This is one half of a robot turret's cover. It keeps fingers off cords and motors and takes the odd knock. Heights are from the table, x to the back from the turning axis, widths from the turret's middle plane.

- Outline shared with the neighbouring liner: front at x -54, a 54 mm radius about height 276 on top, back sloping from x 54 at 276 to x 71 at 35.
- The liner's rim, 4 mm thick, ends at width 50 and height 93. Small tapping screws pass it at width 46: in front at 267 and 284, behind at 114, 267 and 284.
- Below the rim, the other half meets yours at the middle plane.
- Fixed hub, 50 mm across. A fixed deck of 44.5 mm radius begins at height 38.5.
- Inside: parts and a cable out to width 87.5 between heights 69 and 270, to 86.5 up to 280, to 85 elsewhere from 44 to 300 and to 75 above that, and a 32 mm motor lying across at x 48, height 79.

Keep within width 100. Fifty a year.

Fifty covers a year don't pay for a mould of this size, so the half is printed in PA12 powder and painted. That process also allows the inward tabs and the closed belly without split tools.

The wall is 2.5 mm. The outside stands at width 91, so the inside clears the parts at 87.5 by 1 mm. Above 265 mm the side leans in, by 4 mm over 66 mm of height, which leaves 0.7 mm at 270, where those parts end. At the motor the sloping back leaves about 1.5 mm.

The belly closes under the fixed deck: its floor lies from 35 to 37.5 mm, 1 mm below the deck, with a 52 mm hole round the hub. It could never be lowered over the deck, which is why the cover parts at the middle plane and comes on from the side.

Above 93 mm the shell stops 0.15 mm short of the liner's rim. Five tabs reach behind the rim, with 1.8 mm pilots for the tapping screws. The outer side's edges are rounded to 5 mm, because people work beside it.

CAD program (build123d, mm):

```python
"""Near housing."""

import functools
import math
from collections import namedtuple
from build123d import *

X = Vector(1, 0, 0)
Y = Vector(0, 1, 0)
CUT = Mode.SUBTRACT
STANDING, HANGING = (Align.CENTER, Align.CENTER, Align.MIN), (Align.CENTER, Align.CENTER, Align.MAX)
SHOULDER_Z = 276
PITCH = {1.6: 0.35, 2: 0.4, 2.5: 0.45, 3: 0.5, 4: 0.7, 5: 0.8, 6: 1}
HUB_D = 50
CHEEK_R, HOUSING_Z, HOUSING_BACK, HOUSING_Y, HOUSING_WALL = 54, 35, 71, 91, 2.5
CREASE_Z, CHEEK_LEAN, HOUSING_EDGE, HOUSING_CORNERS, SKIRT = 265, 4, 5, (8, 14), (34, 4)  # SKIRT: height and tuck of the lower edge
PANEL_Z = (70, 264)
PANEL_INSET = 6
SEAM_W = 0.8
SEAM_DEPTH = 0.6
RIM_Y = 50
RIM_Z = 93
RIM_T = 4
SEAM = 0.15
RIM_SCREW_Y, RIM_SCREW_Z, LOW_RIM_SCREW_Z, TAB_L, TAB_W = 46, (267, 284), 114, 5.2, 8


def place(frame, origin, z_dir, x_dir=None):
    """A location in a frame, from its origin, its z axis and, if it matters, its x axis."""
    return frame * Plane(origin=origin, z_dir=z_dir, x_dir=x_dir).location


def polar(r, angle):
    return r * math.cos(math.radians(angle)), r * math.sin(math.radians(angle))


def rounded(corners, radius):
    """A polygon with all its corners rounded."""
    face = Face(Wire.make_polygon(corners))
    return face.fillet_2d(radius, face.vertices())


Holes = namedtuple("Holes", "name spots along d depth kind through sink counterbore point", defaults=("drill", True, 0, None, False))


def core_depth(holes):
    """How deep a blind hole is drilled for its tap or reamer."""
    return holes.depth + (0 if holes.through or holes.kind == "drill" else 2 * PITCH[holes.d] if holes.kind == "tap" else 0.6)


def drill(*sets):
    """Cuts sets of holes into the part that is being built."""
    for holes in sets:
        with Locations(*(place(Location(), spot, -holes.along) for spot in holes.spots)):
            Cylinder(holes.d / 2, holes.depth, align=HANGING, mode=CUT)
            if holes.kind != "drill" and not holes.through:
                Cylinder((holes.d - (PITCH[holes.d] if holes.kind == "tap" else 0.2)) / 2, core_depth(holes), align=HANGING, mode=CUT)
            if holes.point:
                with Locations((0, 0, -holes.depth)):
                    Cone(0, holes.d / 2, 0.3 * holes.d, align=HANGING, mode=CUT)
            if holes.sink:
                Cone(holes.d / 2, holes.sink / 2, (holes.sink - holes.d) / 2, align=HANGING, mode=CUT)
            if holes.counterbore:
                Cylinder(holes.counterbore[0] / 2, holes.counterbore[1], align=HANGING, mode=CUT)


def back_x(z):
    return CHEEK_R + (HOUSING_BACK - CHEEK_R) * max(SHOULDER_Z - z, 0) / (SHOULDER_Z - HOUSING_Z)


def housing_profile(inset):
    """The housing seen from the side, so far inside its skin."""
    r, low = CHEEK_R - inset, HOUSING_Z + inset
    with BuildSketch(Plane.XZ) as profile:
        with BuildLine():
            slope = math.degrees(math.atan2(HOUSING_BACK - CHEEK_R, SHOULDER_Z - HOUSING_Z))
            x, z = polar(r, slope)
            Polyline((-r, SHOULDER_Z), (-r, low), (x + (SHOULDER_Z + z - low) * math.tan(math.radians(slope)), low), (x, SHOULDER_Z + z))
            ThreePointArc((x, SHOULDER_Z + z), (0, SHOULDER_Z + r), (-r, SHOULDER_Z))
        make_face()
        for k, radius in enumerate(HOUSING_CORNERS):
            fillet(profile.vertices().group_by(Axis.Y)[0].sort_by(Axis.X)[-k], radius - inset)
    return profile.sketch


def cheek(inset):
    """The far half of the housing as a solid: its side leans in above the crease and tucks in at the bottom."""
    y, top = HOUSING_Y - inset, SHOULDER_Z + CHEEK_R + 1
    with BuildPart() as solid:
        extrude(housing_profile(inset), HOUSING_Y + 1, dir=Y)
        with BuildSketch(Plane.YZ):
            with BuildLine():
                Polyline((y, HOUSING_Z + SKIRT[0]), (y, CREASE_Z), (y - CHEEK_LEAN, top), (0, top), (0, HOUSING_Z - 1), (y - SKIRT[1], HOUSING_Z - 1))
                TangentArc((y, HOUSING_Z + SKIRT[0]), (y - SKIRT[1], HOUSING_Z - 1), tangent=(0, -1))
            make_face()
        extrude(amount=2 * HOUSING_BACK, both=True, mode=Mode.INTERSECT)
        side = [f for f in solid.faces() if f.normal_at().Y > 0.7]
        rim = [e for f in side for e in f.edges() if sum(e.is_same(other) for g in side for other in g.edges()) == 1]
        fillet(rim, HOUSING_EDGE - inset)
    return solid.part


def slot(half_width, bottom, radius):
    """The slot between the cheeks, seen from the front."""
    return Plane.YZ * rounded([(-half_width, bottom), (half_width, bottom), (half_width, 2 * SHOULDER_Z), (-half_width, 2 * SHOULDER_Z)], radius)


def rim_screws(heights, side):
    """The small screws in the liner's rim, front and back."""
    front = [(-math.sqrt(CHEEK_R**2 - max(z - SHOULDER_Z, 0) ** 2), side * RIM_SCREW_Y, z) for z in heights if z != LOW_RIM_SCREW_Z]
    back = [(back_x(z) if z < SHOULDER_Z else math.sqrt(CHEEK_R**2 - (z - SHOULDER_Z) ** 2), side * RIM_SCREW_Y, z) for z in heights]
    return [Holes("rim screws", [Vector(spot) - along for spot in spots], along, 2.4, RIM_T + 2, counterbore=(4.6, 3)) for spots, along in ((front, X), (back, -X))]


def panel_seam():
    with BuildSketch(Plane.XZ.offset(-HOUSING_Y)) as seam:
        for inset, mode in ((0, Mode.ADD), (SEAM_W, CUT)):
            low, high, edge = PANEL_Z[0] + inset, PANEL_Z[1] - inset, PANEL_INSET + inset
            add(rounded([(edge - CHEEK_R, low), (back_x(low) - edge, low), (back_x(high) - edge, high), (edge - CHEEK_R, high)], 2 - inset), mode=mode)
    return seam.sketch


@functools.cache
def make_far_housing():
    holes = rim_screws((*RIM_SCREW_Z, LOW_RIM_SCREW_Z), 1)
    with BuildPart() as tabs:
        for group in holes:
            with Locations(*(Vector(spot) + group.along * ((RIM_T + TAB_L) / 2 + 1.5) + Y for spot in group.spots)):
                Box(RIM_T + TAB_L - 1, TAB_W + 2, TAB_W)
        with BuildPart(mode=CUT):
            extrude(slot(RIM_Y + SEAM, RIM_Z - SEAM, 5), 2 * HOUSING_BACK, both=True)
            extrude(housing_profile(RIM_T), HOUSING_Y, dir=Y, mode=CUT)
    with BuildPart() as housing:
        add(cheek(0))
        add(cheek(HOUSING_WALL), mode=CUT)
        extrude(panel_seam(), SEAM_DEPTH, dir=-Y, mode=CUT)
        extrude(slot(RIM_Y + SEAM, RIM_Z - SEAM, 5), 2 * HOUSING_BACK, both=True, mode=CUT)
        Cylinder(HUB_D / 2 + 1, HOUSING_Z + HOUSING_WALL + 1, align=STANDING, mode=CUT)
        split(bisect_by=Plane.ZX.offset(SEAM))
        add(tabs.part)
        drill(*(group._replace(d=1.8, depth=RIM_T + TAB_L + 2, counterbore=None) for group in holes))
    return housing.part


with BuildPart() as housing:
    add(mirror(make_far_housing(), Plane.XZ, mode=Mode.PRIVATE))

result = housing.part
```
